This plate closes the rear of a robot's sealed hull, 200 mm wide. Datum: its outer face on the centreline at axle height, x to the right seen from behind, y up. It spans y -52 to 67.

- Side frames, 20 mm wide, butt on it 20 mm behind the outer face: M5 at x ±88, y ±12.5.
- Deck and belly: M4 into its edges at x 0, ±72, 9 mm behind the outer face. Their seal cords run 16 mm behind it.
- Gearbox foot, 92 x 39, seated 8 mm behind it: M5 at x ±24, ±39, y ±12.5. It reacts 60 N m about x.
- Camera, M20 x 1 with O-ring: (44, 52).
- Stop button, 22 mm, 27 mm nut, clamps 1 to 6 mm: (-52, 37).
- M16 x 1 fittings: (-60, -25), (60, -25), (60, 10).

IP65, outdoors; 40 a year.

The cords and the side frames need a 20 mm deep edge, while the gearbox wants its seat at 8 mm. So I mill the plate from 20 mm 6061 and hollow it from behind to an 8 mm web, with a 13 mm rim above and below and 20 mm at the sides.

The gearbox's 60 N m acts on two screw rows 25 mm apart: 2,400 N, or 600 N on each of four M5 screws. The web stays 8 mm under the foot and round the M16 threads. Above and below the foot, two pockets take it down to 3 mm to save weight.

The stop button can't clamp 8 mm. A 38 x 34 mm pocket leaves 3 mm there and gives the nut room to turn. The upper right corner keeps the full 20 mm for the camera's long thread, with a 24 mm recess for its O-ring. Paint covers the outside; seats and threads are masked.

CAD program (CadQuery, mm):

```python
"""Rear plate."""

import cadquery as cq

HULL_W = 200
AXLE_Z = 72
FLOOR_Z, ROOF_Z = 20, 139
WALL = 20
SIDE_WEB = 3
END_WEB = 8
LUG = 13
LOW, HIGH = FLOOR_Z - AXLE_Z, ROOF_Z - AXLE_Z
SCREW_IN = 9
END_ROW = [-72, 0, 72]
ROWS, END_SCREW_X = (12.5, -12.5), 88
END_SCREWS = [(s * END_SCREW_X, z) for s in (1, -1) for z in ROWS]
FOOT_SCREWS = [(s * x, z) for s in (1, -1) for x in (24, 39) for z in ROWS]
PORT_X = 44
PORT_Z = 52
PORT_THREAD = 20
RIM_THREAD = 9.1
SEAL_DEEP = 1.15
STOP_AT, STOP_HOLE, TETHER_AT, SWITCH_AT, CHARGE_AT, PANEL_THREAD = (-52, 37), 22.3, (-60, -25), (60, -25), (60, 10), 16
STOP_POCKET = (38, 34)  # for the stop button's nut; it thins the plate to within the 1 to 6 that such a button clamps (IEC 60947-5-1)
END_POCKETS = [(-46, 46, -38, -22), (-23, 23, 22, 53)]  # round the gearbox's foot
CLEAR = {3: 3.4, 4: 4.5, 5: 5.5, 6: 6.6}
PITCH = {3: 0.5, 4: 0.7, 5: 0.8, 6: 1, 8: 1.25}


def pocket(center, width, height):
    """A rounded pocket that leaves the side web."""
    outline = cq.Sketch().rect(width, height).vertices().fillet(7)
    return cq.Workplane(origin=(*center, -SIDE_WEB)).placeSketch(outline).extrude(-END_WEB)


def tap(part, face, spots, size, depth, spare=3):
    """Blind threads, drilled some pitches deeper."""
    for d, deep in ((size - PITCH[size], depth + spare * PITCH[size]), (size, depth)):
        part = part.cut(cq.Workplane(face).pushPoints(spots).circle(d / 2).extrude(-deep))
    return part


RIM_FACES = [cq.Plane((0, y, -SCREW_IN), (1, 0, 0), (0, s, 0)) for y, s in ((HIGH, 1), (LOW, -1))]

half, sill = HULL_W / 2 - WALL, PORT_Z - 15
corners = [
    (-half, LOW + LUG),
    (half, LOW + LUG),
    (half, sill),
    (24, sill),
    (24, HIGH - LUG),
    (-half, HIGH - LUG),
]
hollow = cq.Sketch().polygon(corners + corners[:1]).vertices().fillet(7)

part = cq.Workplane(origin=(0, (LOW + HIGH) / 2, -WALL)).box(HULL_W, HIGH - LOW, WALL, centered=(True, True, False))
part = part.cut(cq.Workplane(origin=(0, 0, -END_WEB)).placeSketch(hollow).extrude(-WALL))
for x0, x1, z0, z1 in END_POCKETS:
    part = part.cut(pocket(((x0 + x1) / 2, (z0 + z1) / 2), x1 - x0, z1 - z0))
part = part.cut(pocket(STOP_AT, *STOP_POCKET))

part = (
    part.copyWorkplane(cq.Workplane("XY"))
    .pushPoints(END_SCREWS + FOOT_SCREWS)
    .hole(CLEAR[5])
    .pushPoints([(PORT_X, PORT_Z)])
    .cboreHole(PORT_THREAD, PORT_THREAD + 4, SEAL_DEEP)
    .pushPoints([STOP_AT])
    .hole(STOP_HOLE)  # IEC 60947-5-1 panel hole
    .pushPoints([TETHER_AT, SWITCH_AT, CHARGE_AT])
    .hole(PANEL_THREAD)  # M16 x 1
)

for face in RIM_FACES:
    part = tap(part, face, [(x, 0) for x in END_ROW], 4, RIM_THREAD)

result = part
```
